- One of two posts that hold up the rear end of a drone's battery deck.
- It joins a 2.5 mm plate below to a 3 mm deck above, with 35 mm between their faces.
- An M3 x 8 screw enters through each sheet, along the post's axis.
- Two printed holders with slit sleeves, 10 and 14 mm long, are pushed on from the top before the deck goes on. They are bored to suit the post and must grip it.
- The posts stand 26 mm apart, with two 4 mm power leads between them.
- Worst load, if the two posts alone held the battery in a full-thrust climb: 61 N each.
- Outdoors and damp. Make 1,000 a year.

Sprung sleeves want a smooth, round post, so this is turned from 6061 aluminium bar, 6 mm across and 35 mm long, and anodised against the damp.

Strength is no issue. Round an M3 thread, 21 mm² of metal is left, and 61 N gives 3 MPa. The diameter leaves 1.5 mm of wall outside the thread.

The screws reach 5.5 mm in from the plate and 5 mm from the deck. Each end is tapped 7.5 mm deep, so neither screw bottoms before its head is tight, and the drilling stops at 9 mm, which keeps the middle solid. Both ends are alike, so the post can't be fitted wrongly. A 0.3 mm chamfer helps the sleeves on.

The part in CadQuery (millimetres):

```python
"""Tail standoff."""

import cadquery as cq

ARM_T = 7
MIDDLE_T = 3
BAY_H = 25
ARM_Z = 10  # top face of the plate below, above the ground
MIDDLE_Z = ARM_Z + ARM_T
BAY_Z = MIDDLE_Z + MIDDLE_T
DECK_Z = BAY_Z + BAY_H
POST_D, POST_CHAMFER = 6, 0.3
TAP_DEPTH, DRILL_DEPTH, TAP_DRILLS = 7.5, 9, {2.5: 2.05, 3: 2.5}  # in the ends of the posts
TAIL_POST_H = DECK_Z - ARM_Z
d = POST_D
length = TAIL_POST_H
thread = 3

post = cq.Workplane("XY").circle(d / 2).extrude(length).edges("%CIRCLE").chamfer(POST_CHAMFER)
for z, way in ((0, 1), (length, -1)):
    bore = (
        cq.Workplane("XZ")
        .polyline([
            (0, z),
            (thread / 2, z),
            (thread / 2, z + way * TAP_DEPTH),
            (TAP_DRILLS[thread] / 2, z + way * TAP_DEPTH),
            (TAP_DRILLS[thread] / 2, z + way * DRILL_DEPTH),
            (0, z + way * (DRILL_DEPTH + 0.3 * TAP_DRILLS[thread])),
        ])
        .close()
        .revolve(360, (0, 0, 0), (0, 1, 0))
    )
    post = post.cut(bore)

result = post
```
